We need the cushion for a small lifting seat, 250 a year. A patient of up to 100 kg, often with poor feeling in the skin, sits on it while it swings from level to upright.

It is glued to a plywood board, 304 by 198 with R25 corners. Four steel nuts are let into that board, at 100 either way along it and 42 either way across it. Their flanges, 19 across, stand 1.2 above the wood and must not be felt. A 1 mm vinyl cover is then stretched over foam and board and stapled underneath, so it shows every edge that you leave. It is wiped down after each patient.

Pressure is the first concern. Spread over the whole board, 981 N is about 16 kPa, so I let the foam cover the board right to its edge. It is 49 thick, to keep the patient off the wood and the four nut flanges. Thickness alone doesn't do that. Common seat foam gives 40% at about 4 kPa, so 16 kPa would squeeze it to about a quarter, some 12 mm, and less under the sit bones, where a patient with poor feeling wouldn't notice. So I chose high-resilience polyurethane foam of 10 to 12 kPa at 40% compression; a harder one would yield too little round the sit bones and press more on the skin there. That gives roughly 55% at 16 kPa and leaves about 22 mm under an even load; the sit bones press harder, so a sample must still be tried under 100 kg, both for the foam left under them and for the pressure on the skin.

I have it moulded. Cut from a block, it would have sharp edges for the thighs and for the stretched vinyl. The mould gives the upper edge a 13 mm radius all round, and the cover lies smoothly over that.

The sides lean in by 1.5°, so the foam leaves the mould easily. At the top that costs only 1.3 mm a side. The underside is flat for the glue and has the board's own outline, so the vinyl passes from foam to wood without a step.

CAD program (build123d, mm):

```python
"""Seat foam. Z = 0 is the underside of its 12 mm board, so the foam starts on top of the wood, at Z = 12.
High-resilience polyurethane, 10 to 12 kPa at 40% compression."""

from build123d import *

VINYL_T = 1
PLY_T = 12
SEAT_PAD = (306, 200, 62)
PAD_R = 26
PAD_EDGE = 14
PAD_DRAFT = 1.5


def rounded(points, radius):
    """A polygon with rounded corners; a third number is that corner's own radius."""
    with BuildSketch() as outline:
        with BuildLine():
            Polyline([p[:2] for p in points], close=True)
        make_face()
        for point in points:
            if r := point[2] if len(point) > 2 else radius:
                fillet(outline.vertices().sort_by_distance((*point[:2], 0))[0], r)
    return outline.sketch


def pad_plan(size, inset, z=0):
    with BuildSketch(Plane.XY.offset(z)) as plan:
        RectangleRounded(size[0] - 2 * inset, size[1] - 2 * inset, PAD_R - inset)
    return plan.sketch


size = SEAT_PAD
inset = VINYL_T
rise = 0

top = size[2] - inset
with BuildPart() as pad:
    extrude(pad_plan(size, inset, PLY_T), top + rise - PLY_T, taper=PAD_DRAFT)
    if rise:
        step = rounded([(-size[0], top), (-30 + inset / 7, top, 90 + inset), (20 + inset / 7, top + rise, 90 - inset), (size[0], top + rise), (size[0], top + 2 * rise), (-size[0], top + 2 * rise)], 0)
        extrude(Plane.XZ * step, size[1], both=True, mode=Mode.SUBTRACT)
    crown = pad.faces().filter_by(lambda face: face.normal_at().Z > 0.5)
    fillet([e for e in crown.edges() if sum(e in face.edges() for face in crown) == 1], PAD_EDGE - inset)

result = pad.part
```
